A carrier used in rain has an opening in each side wall, and this door closes it from outside; both sides are hinged at the rear, so 40 doors a year are needed, left and right. Measured from the latch's mid-height on the opening's vertical centre line, the opening reaches 318 mm to each side, 249 mm up and 246 mm down; weld-on lift-off hinges have their axis 345 mm to one side, with pins 184 mm up and 186 mm down, and a latch with two 16 mm barrels 76 mm apart sits 280 mm to the other. A soft seal 8 mm wide and 12 mm thick runs round the opening and should be squeezed by about a quarter, and the wall ends 286 mm below the datum and 299 mm above it.

A flat sheet this large would bow between hinge and latch and leave the seal loose. I fold all four edges of a 1.5 mm DC01 sheet into a shallow pan, which stiffens it without a frame.

The pan is 680 by 544 mm, so it overlaps the opening by 22 mm at the sides and at least 23 mm above and below. That leaves room for the seal inside the folds.

Its depth of 10 mm sets the squeeze. With 0.2 mm of air at the wall, the seal is left 10 + 0.2 - 1.5 = 8.7 mm, which is 28% less than its 12 mm.

The corners are notched, so the four folds don't collide in the brake. The two 16.3 mm latch holes lie 38 mm above and below the middle. Turned over, the same blank therefore fits the other side, and the shop makes one part instead of two.

The model, in FreeCAD:

```python
"""Door. A shallow pan; turned over, it serves on the other side."""

import FreeCAD as App
import Part
from FreeCAD import Vector

DOOR_L = 680
DOOR_H = 544
DOOR_DEEP = 10
DOOR_T = 1.5
LATCH_Y = -280
LATCH_PEGS = 76
LATCH_BARREL = 16


def both(v):
    return -v, v


def drill(shape, places, d, depth):
    holes = [Part.makeCylinder(d / 2, depth, p - Vector(0, 0, depth)) for p in places]
    return shape.cut(holes)


def rounded_block(width, length, height, r, top):
    """A block centred on the z axis, its two long top edges along y rounded."""
    block = Part.makeBox(width, length, height, Vector(-width / 2, -length / 2, top - height))
    edges = [e for e in block.Edges
             if abs(e.CenterOfMass.z - top) < 0.01 and abs(e.CenterOfMass.x) > width / 4]
    return block.makeFillet(r, edges)


def channel(width, height, t, r, length):
    """A U along y with its back at z = 0 and its legs toward -z; outside sizes, r is the inner radius."""
    outside = rounded_block(width, length, height, r + t, 0)
    inside = rounded_block(width - 2 * t, length, height - t, r, -t)
    return outside.cut(inside)


def make_pan(length, height, deep):
    bend = 2 * DOOR_T
    notch = bend + 1  # the corners are cut clear of the bends
    sides = channel(length, deep, DOOR_T, DOOR_T, height - 2 * notch)
    ends = channel(height, deep, DOOR_T, DOOR_T, length - 2 * notch)
    ends = ends.rotated(Vector(0, 0, 0), Vector(0, 0, 1), 90)
    return sides.fuse(ends).removeSplitter()


door = make_pan(DOOR_L, DOOR_H, DOOR_DEEP)
door = drill(door, [Vector(-LATCH_Y, y, 0) for y in both(LATCH_PEGS / 2)], LATCH_BARREL + 0.3, DOOR_T)

result = door
Part.show(result)
```
